This gear belongs to a row that drives a chain in a telescopic fork. It passes torque along the row and carries a chain sprocket on its side. Positions count from the tooth face next to the sprocket.

- It turns on a fixed, hardened 25 mm pin.
- It meshes with 20-tooth spur idlers of module 3, 22 mm wide and flush with it, at 75 mm centres; backlash 0.12 mm.
- The sprocket has a 40 mm bore, rests against the datum face and reaches 18.6 mm from it. It has three M6 threads equally spaced at 27.5 mm radius, and a 6 mm pin hole opposite one of them.
- Sprocket and gear teeth must keep a set angle to each other.
- Thrust collars stand 21.2 mm away on the sprocket's side and 26.2 mm on the other.
- Worst torque, when one arm jams: 310 N m.
- Open to dust; the pin can't be greased in place.
- 1,440 a year.

The centre distance fixes the tooth count: 2 x 75 / 3 − 20 = 30. At 310 N m a tooth carries 310 / 0.045 = 6.9 kN, or 6,900 / (22 x 3 x 0.36) = 290 MPa at its root. I hob the gear from 16MnCr5 and case-harden it, for the root and for wear in dust.

One hub, 21 mm long, runs right through the sprocket; the other is 4 mm long. Together with the 22 mm rim they leave 0.2 mm at each collar. The bore is ground to 31.97 mm, a press fit for two sealed needle bearings, one under the teeth and one under the sprocket, so that the chain's pull doesn't tilt the gear.

Three 6.6 mm holes take the sprocket's screws. A fourth, 6 mm hole takes a spring pin that sets the angle, and the teeth are hobbed from that hole. The holes leave about 10 mm of steel below the tooth roots.

The model, in FreeCAD:

```python
"""Chain gear."""

import math
import FreeCAD as App
import Part
from FreeCAD import Vector

LEAD_IN = 0.5
PRESS_FIT = 0.03
PILOT_PLAY = 0.15
CLEAR = {4: 4.5, 5: 5.5, 6: 6.6, 8: 9, 10: 11}
MODULE, PRESSURE_ANGLE, BACKLASH = 3, 20, 0.12  # of one mesh between two gears
TOOTH_THINNING = BACKLASH / 2
GEAR_TEETH = 30
GEAR_W = 22
GEAR_HUB_D = 40
GEAR_HUB_L = 4
CHAIN_HUB_L = 21  # runs through the sprocket, which has a bearing of its own under it
NEEDLE_D = 32
NEEDLE_SEAT = NEEDLE_D - PRESS_FIT
SPROCKET_SCREW_R = 27.5
SPROCKET_SCREWS = 3
TIMING_PIN = 6
RACK_PITCH = math.pi * MODULE


def polar(radius, angle):
    return Vector(radius * math.cos(math.radians(angle)), radius * math.sin(math.radians(angle)), 0)


ORIGIN = Vector(0, 0, 0)
Z = Vector(0, 0, 1)


def holes(points, way, d, depth):
    return [Part.makeCylinder(d / 2, depth, p, way) for p in points]


def turned(outside, inside):
    """Revolves an outer and an inner profile (radius, z), both rising, about z."""
    points = [Vector(radius, 0, z) for radius, z in outside + inside[::-1]]
    return Part.Face(Part.makePolygon(points + points[:1])).revolve(ORIGIN, Z, 360)


def barrel(d, start, end, edge=LEAD_IN):
    return [(d / 2 - edge, start), (d / 2, start + edge), (d / 2, end - edge), (d / 2 - edge, end)]


def bore(d, start, end, edge=LEAD_IN):
    return [(d / 2 + edge, start), (d / 2, start + edge), (d / 2, end - edge), (d / 2 + edge, end)]


def gear_gaps(teeth, start, end):
    """Makes the involute gaps to cut; a tooth points along +x."""
    r, pressure = MODULE * teeth / 2, math.radians(PRESSURE_ANGLE)
    base, root, tip = r * math.cos(pressure), r - 1.25 * MODULE, r + MODULE + 0.1

    def flank(radius, side):
        roll = math.acos(min(base / radius, 1))
        half_tooth = (RACK_PITCH / 2 - TOOTH_THINNING) / (2 * r) + math.tan(pressure) - pressure - math.tan(roll) + roll
        return polar(radius, side * (180 / teeth - math.degrees(half_tooth)))

    edges = []
    for side in (-1, 1):
        for low, high in ((base, r), (r, tip)):
            arc = Part.Arc(flank(low, side), flank((low + high) / 2, side), flank(high, side))
            edges.append(arc.toShape())
    edges += Part.makePolygon([flank(base, -1), flank(root, -1), flank(root, 1), flank(base, 1)]).Edges
    edges += Part.makePolygon([flank(tip, -1), Vector(tip + 1, 0, 0), flank(tip, 1)]).Edges

    gap = Part.Face(Part.Wire(Part.sortEdges(edges)[0])).extrude(Z * (end - start))
    gap.translate(Z * start)
    return [gap.rotated(ORIGIN, Z, (k + 0.5) * 360 / teeth) for k in range(teeth)]


GEAR_BACK = GEAR_W + GEAR_HUB_L


def gear_blank(teeth, hub_length):
    hub = barrel(GEAR_HUB_D - PILOT_PLAY, -hub_length, GEAR_BACK)
    return hub[:2] + [(hub[1][0], 0)] + barrel(MODULE * (teeth + 2), 0, GEAR_W, 1) + [(hub[1][0], GEAR_W)] + hub[2:]


SPROCKET_HOLES = [polar(SPROCKET_SCREW_R, 360 * k / SPROCKET_SCREWS) for k in range(SPROCKET_SCREWS)]
TIMING_HOLE = Vector(-SPROCKET_SCREW_R, 0, 0)
teeth = GEAR_TEETH
hub_length = CHAIN_HUB_L

part = turned(gear_blank(teeth, hub_length), bore(NEEDLE_SEAT, -hub_length, GEAR_BACK))
part.rotate(ORIGIN, Z, 180 / teeth)  # puts the seam in a gap, so that no tooth tip is split
part = part.cut(gear_gaps(teeth, 0, GEAR_W))
part = part.cut(holes(SPROCKET_HOLES, Z, CLEAR[6], GEAR_W) + holes([TIMING_HOLE], Z, TIMING_PIN, GEAR_W))

result = part
Part.show(result)
```
